We need the arm that carries one motor of a small quadcopter, 20,000 a year plus spares. Measure from the craft's centre, along the arm.

- Four arms meet at the centre at right angles, clamped between two flat plates that reach out to 27 mm. M2 screws pass through at 9 and 23 mm.
- The motor's axis is at 77.8 mm. Its four M2 screws come from below, on a 12 mm circle, at 45 degrees to the arm. A 4 mm clip and the shaft's end turn below the motor's seat, down to 1.4 mm.
- The motor's bell is 21 mm across. A flat sleeve of leads, 4.6 mm wide, is tied on top of the arm.

The rotor lifts with 4.4 N. Students crash daily, so the arm is a wear part: cheap, and changed with hand tools. It should take the first knock instead of the motor.

A flat part suits routing from sheet, and phenolic laminate keeps a wear part cheap. The bar is 8 mm wide and 4 mm thick. At the 23 mm screw hole 5.9 mm of width is left, and 4.4 N on a 54.8 mm lever makes 15 MPa there, against a strength near 100 MPa. A crash load of about 29 N at the motor breaks it.

The root is mitred at 90 degrees, so that four arms meet in the middle with a small gap. Round the motor the bar widens to 16.9 mm, which leaves 3.15 mm of laminate between each screw hole and the edge. A 5 mm centre hole clears the turning clip.

The tip runs 18.6 mm past the motor's axis, 8 mm beyond the bell, and meets an obstacle before the motor does. A three-cornered window lightens it. All inside corners are rounded for the cutter.

The part in build123d (millimetres):

```python
"""Arm."""

import math
from build123d import *

M2_CLEAR = 2.1
MOTOR_PITCH = 110
MOTOR_R = MOTOR_PITCH / math.sqrt(2)
ARM_ANGLES = (225, 315, 45, 135)  # of the craft's four arms; the motor's screws stand at the same angles to the arm
ARM_T = 4
ARM_W, ARM_LOBE_R, ARM_BLEND_R, ARM_TIP, ARM_TIP_R, ARM_CLIP_HOLE = 8, 4.2, 10, 16, 2.6, 5
ARM_WINDOW, ARM_WINDOW_R = ((7.4, -3.9), (15.4, 0), (7.4, 3.9)), 1.2  # in the tip, from the motor's axis
ARM_ROOT_GAP, ARM_ROOT_R = 0.2, 1.5  # the four mitred roots meet in the middle
ARM_SCREWS = (9, 23)  # along the arm
MOTOR_SCREW_R = 6


def polar(r, angle, across=0, z=0):
    """The point r along a direction and across to its left."""
    c, s = math.cos(math.radians(angle)), math.sin(math.radians(angle))
    return (r * c - across * s, r * s + across * c, z)


def arm_holes():
    """Centre and diameter of each hole in an arm."""
    motor = [(MOTOR_R + x, y, M2_CLEAR) for x, y, _ in (polar(MOTOR_SCREW_R, a) for a in ARM_ANGLES)]
    return [*((r, 0, M2_CLEAR) for r in ARM_SCREWS), *motor, (MOTOR_R, 0, ARM_CLIP_HOLE)]


reach = MOTOR_SCREW_R / math.sqrt(2)
side = reach + ARM_LOBE_R
with BuildPart() as arm:
    with BuildSketch() as plan:
        root, neck = ARM_ROOT_GAP + ARM_W / 2, MOTOR_R - reach - ARM_LOBE_R * (math.sqrt(2) - 1)
        flank = math.atan2(reach, ARM_TIP - reach) + math.asin((ARM_LOBE_R - ARM_TIP_R) / math.hypot(reach, ARM_TIP - reach))
        point = MOTOR_R + ARM_TIP + ARM_TIP_R / math.sin(flank)
        half = [(root, ARM_W / 2), (neck - side + ARM_W / 2, ARM_W / 2), (neck, side), (point - side / math.tan(flank), side)]
        Polygon((ARM_ROOT_GAP, 0), *((x, -y) for x, y in half), (point, 0), *half[::-1], align=None)
        at = lambda x: [v for v in plan.vertices() if abs(v.X - x) < 1e-6]
        for x, r in ((ARM_ROOT_GAP, ARM_ROOT_R), (half[1][0], ARM_BLEND_R), (neck, ARM_LOBE_R), (half[3][0], ARM_LOBE_R), (point, ARM_TIP_R)):
            fillet(at(x), r)
        for x, y, d in arm_holes():
            with Locations((x, y)):
                Circle(d / 2, mode=Mode.SUBTRACT)
        with BuildSketch(mode=Mode.SUBTRACT) as window:
            Polygon(*((MOTOR_R + x, y) for x, y in ARM_WINDOW), align=None)
            fillet(window.vertices(), ARM_WINDOW_R)
    extrude(amount=ARM_T)

result = arm.part
```
